- An idler roller turns on two ball bearings between two walls. This part joins each bearing to the fixed axle and keeps the idler off the wall.
- The idler must go in sideways as one unit, before its axle is pushed through.
- Distances from the middle, between the walls: bearing 10 x 22 x 6 with its outer face at 16.4; idler's end at 17.5; wall at 18.
- The bearing's inner ring is 13.8 across at its face.
- Axle: 7.98 diameter.
- Load: 425 N radially through each bearing.
- Four to a product, 1,600 a year; dry indoor use.

A sleeve pressed into the inner ring stays with the idler, so nothing loose has to be held in place while the axle goes in. It is turned from free-cutting steel, with bore, seat and flange in one chucking to keep them concentric, and then blackened.

The seat is 10.01 mm, a light press in the 10 mm ring. It is 5.5 mm long and stops 0.5 mm short of the ring's far face. The bore is 8.05 mm, which lets the axle slide through by hand and leaves a wall of about 1 mm.

The flange is 12.5 mm across, so it touches the inner ring and no turning part. At 1.4 mm thick it reaches 17.8 mm from the middle. That is 0.3 mm beyond the idler's end, so the flange meets the wall first, and 0.2 mm remains on each side for the unit to slip in. A 0.5 mm chamfer at the bore's mouth guides the axle.

CAD program (build123d, mm):

```python
"""Idler bush. z = 0 is the bearing's outer face, 16.4 from the middle between the walls; z points to the wall."""

from build123d import *

LEAD_IN = 0.5
SEAT_GRIP = 0.01
IDLER_BEARING = (10, 22, 6)
IDLER_BUSH_D, IDLER_BUSH_T, IDLER_BUSH_L, IDLER_BUSH_BORE = 12.5, 1.4, 5.5, 8.05


def half_section(*points):
    """Half the section of a round piece about z, as (diameter, z)."""
    with BuildSketch(Plane.XZ) as section:
        Polygon(*[(d / 2, z) for d, z in points], align=None)
    return section.sketch


# Pressed into a bearing's inner ring, so that the idler goes in as one piece; its flange keeps the idler off the wall
seat, bore = IDLER_BEARING[0] + SEAT_GRIP, IDLER_BUSH_BORE
with BuildPart() as bush:
    revolve(half_section((bore + 0.6, -IDLER_BUSH_L), (seat - 0.6, -IDLER_BUSH_L), (seat, 0.3 - IDLER_BUSH_L), (seat, 0), (IDLER_BUSH_D, 0), (IDLER_BUSH_D, IDLER_BUSH_T - LEAD_IN),
                         (IDLER_BUSH_D - 2 * LEAD_IN, IDLER_BUSH_T), (bore + 2 * LEAD_IN, IDLER_BUSH_T), (bore, IDLER_BUSH_T - LEAD_IN), (bore, 0.3 - IDLER_BUSH_L)), Axis.Z)

result = bush.part
```
